We need a light-coloured marking surface on the body of a hand-held lab probe. The body is a black anodised aluminium cylinder, 30 mm across and 61 mm long, with 0.5 mm chamfers at both ends. Taking its front edge as zero, keep the first 5 mm and the last 3 mm bare: caps and a stand arm seat against the ends and are handled there. The mark must go almost all the way round, so that it can be read from any side, but it must not overlap itself and form a ridge under the fingers. It will be held daily and wiped with isopropanol at room temperature. Make 500 a year, with no printing for now.

A plain rectangle of self-adhesive polyester film does this without any work on the body. The film is 0.1 mm thick, so the grip grows by only 0.2 mm.

It is 48.5 mm long. Starting 8.5 mm from the front edge, it leaves 4 mm bare at the rear, which respects both margins. It wraps through 356°. The remaining 4° is a gap of about 1 mm on a 30 mm cylinder, enough to avoid an overlap when it is applied by hand. The flat blank is therefore about 93.5 mm wide: 0.989 x π x 30.1. Square corners keep the cut simple. Resistance of the adhesive edge to repeated wiping is still to be tested.

The part in CadQuery (millimetres):

```python
"""Label, as wrapped on the body. z = 0 is the label's front edge, 8.5 mm behind the body's front edge; +z points to the rear."""

import cadquery as cq

SLEEVE_D = 30
LABEL_L = 48.5
LABEL_T = 0.1
LABEL_WRAP = 356

label = (
    cq.Workplane("XZ")
    .moveTo(SLEEVE_D / 2, 0)
    .rect(LABEL_T, LABEL_L, centered=False)
    .revolve(LABEL_WRAP, (0, 0, 0), (0, 1, 0))
)

result = label
```
